Each driven wheel of the rover turns round a fixed, hollow axle with its gearmotor inside. Datum: the face of the leg block that carries the axle; distances run outboard.

- Leg block: a 38.5 mm spigot, 2.5 mm long, and four M4 screws at ±19.9 and ±11.5 mm from the axis.
- Gearmotor: 38 mm across, slid in from the outer end.
- Bearings, 50 mm bore: at 54 to 61 and 93 to 100 mm, the first fitted from the outer end and stopped on its inboard side.
- Spacer: 50.1 mm bore, slid on between the bearings' inner rings, from 61 to 93 mm; its ends rest on the two seats.
- Seal lip: runs on 55 mm diameter, 47.5 to 52.5 mm out.
- Motor plate: closes the outer end at 100 mm with a 38.5 mm spigot and four M3 screws on a 44.4 mm circle.

The wheel puts 300 N upward at 62 mm, and the motor's reaction is up to 16 N m. Sand all round. Eight a year.

The motor fixes the bore at 38.6 mm, and the bearings fix the outside at 50 mm, so this is a tube with a wall of 5.7 mm at the seats. It is turned from 6061. Seats, seal land and bore are cut in one chucking, because the bearings turn freely, the seal's lip bears evenly and the motor lines up with the wheel only if they share an axis.

A 55 mm collar from 42 to 54 mm does two jobs: the seal runs on it, and the first bearing stops against its end. Plain anodising is too thin for the first job: the 6061 beneath has about 95 HB, lip seals ask for about 45 HRC, and sand under the lip would wear through and score it. So the collar is hard anodised 0.05 mm thick, to about 450 HV, which matches 45 HRC, and polished afterwards. Half of the coating grows outward, so the collar is turned to 54.95 mm and ends at 55 mm. The bearing seats with their shoulder, the bore and the threads are masked to keep their fits. The inboard end is also 55 mm across, for 15 mm, enough for blind M4 threads 10 mm deep with their drill run-out. The M3 threads sit mid-wall at the other end.

Elsewhere the outside drops to 44 mm. At the inner waist 300 N × 47 mm gives 4 MPa, so a 2.7 mm wall is ample. The relief between the seats also lets the first bearing slide freely once past the outer one.

The model, in build123d:

```python
"""Axle."""

import math
from build123d import *

PITCH = {3: 0.5, 4: 0.7, 5: 0.8, 6: 1, 8: 1.25, 10: 1.5, 12: 1.5}  # ISO coarse threads, but M12 is fine
CORE = {3: 2.5, 4: 3.3, 5: 4.2, 6: 5, 8: 6.8, 10: 8.5, 12: 10.5}  # tap drills
SUNK_HEAD = {3: (6.72, 1.86, 2), 4: (8.96, 2.48, 2.5), 5: (11.2, 3.1, 3)}  # ISO 10642
EDGE = 0.4  # lead-in chamfer of bores, spigots and shaft ends
WHEEL_MOTOR = dict(d=38, case=[(38, 80), (26, 122), (22, 138)], pilot=22, pcd=30, shaft=12, collar=6.5, reach=24.7, key=(4, 18), keyway=7.8)  # four-stage gearhead, motor, encoder
WHEEL_ROOM = WHEEL_MOTOR["d"] + 0.6
LEG_Y = 84
BLOCK_T = 44
BLOCK_FACE = BLOCK_T / 2 - LEG_Y
AXLE_D, AXLE_WAIST_D, AXLE_PCD, AXLE_END_PCD = 55, 44, 46, 44.4
AXLE_RELIEF_W = (2, 26)  # between the bearings' seats
WHEEL_BEARING = (50, 65, 7)
WHEEL_BEARING_W = (-8, 31)
AXLE_END = WHEEL_BEARING_W[1] + WHEEL_BEARING[2]
HUB_W0 = -16
UP, DOWN = (0, 0, 1), (0, 0, -1)
UNDER = (Align.CENTER, Align.CENTER, Align.MAX)


def circle(d, count=4, start=45):
    """Points on a bolt circle."""
    return [(d / 2 * math.cos(a := math.radians(start + 360 * k / count)), d / 2 * math.sin(a)) for k in range(count)]


def spot(point, way):
    """A place on a face; its z points out of the face."""
    return Location(Plane(origin=point, z_dir=way))


def spots(points, z, way=UP):
    return [spot((x, y, z), way) for x, y in points]


def drill(d, depth, cbore=None, sink=None, point=False):
    """A hole at each current place, with a counterbore (across, deep), a countersink for that screw, or the drill's point."""
    Cylinder(d / 2, depth, align=UNDER, mode=Mode.SUBTRACT)
    if cbore:
        Cylinder(cbore[0] / 2, cbore[1], align=UNDER, mode=Mode.SUBTRACT)
    if sink:
        Cone(0.5, SUNK_HEAD[sink][0] / 2, SUNK_HEAD[sink][0] / 2 - 0.5, align=UNDER, mode=Mode.SUBTRACT)
    if point:
        with Locations((0, 0, -depth)):
            Cone(0, d / 2, d / 2 / math.tan(math.radians(59)), align=UNDER, mode=Mode.SUBTRACT)


def blind_tap(size, depth):
    """A blind thread, drilled three pitches deeper."""
    drill(size, depth)
    drill(CORE[size], depth + 3 * PITCH[size], point=True)


def broken(section):
    """A turned section (diameter, z) as (radius, z), with its outer corners chamfered."""
    points = [Vector(d / 2, z) for d, z in section]
    turn = math.copysign(1, sum(a.cross(b).Z for a, b in zip(points, points[1:] + points[:1])))
    out = []
    for before, p, after in zip(points[-1:] + points, points, points[1:] + points[:1]):
        a, b = p - before, after - p
        square = a.normalized().cross(b.normalized()).Z * turn > 0.99
        out += [p - a.normalized() * EDGE, p + b.normalized() * EDGE] if square and p.X > 0 and min(a.length, b.length) > 3.5 * EDGE else [p]
    return [(p.X, p.Y) for p in out]


def half_section(points):
    """The sketch that a round piece is revolved from; points are (radius, z)."""
    with BuildSketch(Plane.XZ) as sketch:
        Polygon(*points, align=None)
    return sketch.sketch


def from_base(points, z0):
    return [(d, z - z0) for d, z in points]


AXLE_SCREWS = [(a * AXLE_PCD / 2 * math.cos(math.radians(30)), b * AXLE_PCD / 4) for a in (-1, 1) for b in (-1, 1)]
# The collar beside the first bearing is the seal's land: hard anodised 0.05 thick and polished, seats, bore and threads masked. Its size here is the finished one
AXLE_SECTION = from_base([
    (WHEEL_ROOM, BLOCK_FACE), (AXLE_D, BLOCK_FACE), (AXLE_D, BLOCK_FACE + 15), (AXLE_WAIST_D, BLOCK_FACE + 15), (AXLE_WAIST_D, HUB_W0 - 4), (AXLE_D, HUB_W0 - 4),
    (AXLE_D, WHEEL_BEARING_W[0]), (WHEEL_BEARING[0], WHEEL_BEARING_W[0]), (WHEEL_BEARING[0], AXLE_RELIEF_W[0]), (AXLE_WAIST_D, AXLE_RELIEF_W[0]),
    (AXLE_WAIST_D, AXLE_RELIEF_W[1]), (WHEEL_BEARING[0], AXLE_RELIEF_W[1]), (WHEEL_BEARING[0], AXLE_END), (WHEEL_ROOM, AXLE_END)], BLOCK_FACE)

with BuildPart() as part:
    revolve(half_section(broken(AXLE_SECTION)), Axis.Z)
    with Locations(*spots(AXLE_SCREWS, 0, DOWN)):
        blind_tap(4, 10)
    with Locations(*spots(circle(AXLE_END_PCD, 4, 0), AXLE_END - BLOCK_FACE)):
        blind_tap(3, 8)

result = part.part
```
